A camera crane's boom tilts in a fork. A gearbox drives and locates one side; this part is the pivot on the other, and six cables of up to 6 mm must pass through its middle. It mounts on a plate on the boom that has a round seat of 140.04 mm, 3 mm deep, and eight M8 screws on a 116 mm circle. Measured from that seat, a 45 × 75 × 16 mm ball bearing starts 22 mm out, and its outer ring may slide. The fork's opening is 142 mm across. A screw head 58 mm from the axis, its top at 20 mm, trips the limit switches. The bearing takes up to 1.3 kN; 60 a year.

This is a hollow flanged journal, turned from 7075-T6 so that seat and bearing share one axis.

The flange is 139.9 mm across, to centre in the plate's seat, and clears the fork's opening by about 1 mm. It is 14 mm thick. A 6 mm screw head on it therefore tops out at the 20 mm that the switches need, and has its own M6 thread. Eight M8 threads run right through the flange.

A 52 mm neck reaches from the flange to 22 mm, where it forms the shoulder for the bearing's inner ring. The 45.01 mm journal is a light press fit. Only the outer ring slides, as the brief allows.

The 32 mm bore leaves a 6.5 mm wall. Even so, 1.3 kN acting 16 mm from the flange gives only 21 N m, about 2 MPa in the neck. Both mouths of the bore have 2 mm chamfers for the cables.

The model, in CadQuery:

```python
"""Trunnion. Carries the far side of the boom and passes its cables."""

import cadquery as cq

OUTPUT_D = 140
OUTPUT_CIRCLE = 116
IDLER_BEARING = (45, 75, 16)
IDLER_Z = 22
TRUNNION_T = 14
TRUNNION_BORE = 32

journal, _, width = IDLER_BEARING

# flange, shoulder and bearing journal
body = (
    cq.Workplane("XY")
    .circle((OUTPUT_D - 0.1) / 2)
    .extrude(TRUNNION_T)
    .edges("%CIRCLE")
    .chamfer(0.5)
    .faces(">Z")
    .workplane()
    .circle(52 / 2)
    .extrude(IDLER_Z - TRUNNION_T)
    .faces(">Z")
    .workplane()
    .circle((journal + 0.01) / 2)
    .extrude(width + 3)
    .faces(">Z")
    .edges()
    .chamfer(1)
)

# cable bore, chamfered at both ends
body = (
    body.faces(">Z")
    .workplane()
    .hole(TRUNNION_BORE)
    .edges(cq.selectors.RadiusNthSelector(0))
    .chamfer(2)
)

# the bolt circle straddles the x axis; the smaller hole sits on it
result = (
    body.copyWorkplane(cq.Workplane("XY", origin=(0, 0, TRUNNION_T)))
    .polarArray(OUTPUT_CIRCLE / 2, 180 / 8, 360, 8)
    .hole(8, TRUNNION_T)
    .copyWorkplane(cq.Workplane("XY", origin=(0, 0, TRUNNION_T)))
    .pushPoints([(OUTPUT_CIRCLE / 2, 0)])
    .hole(6, TRUNNION_T)
)
```
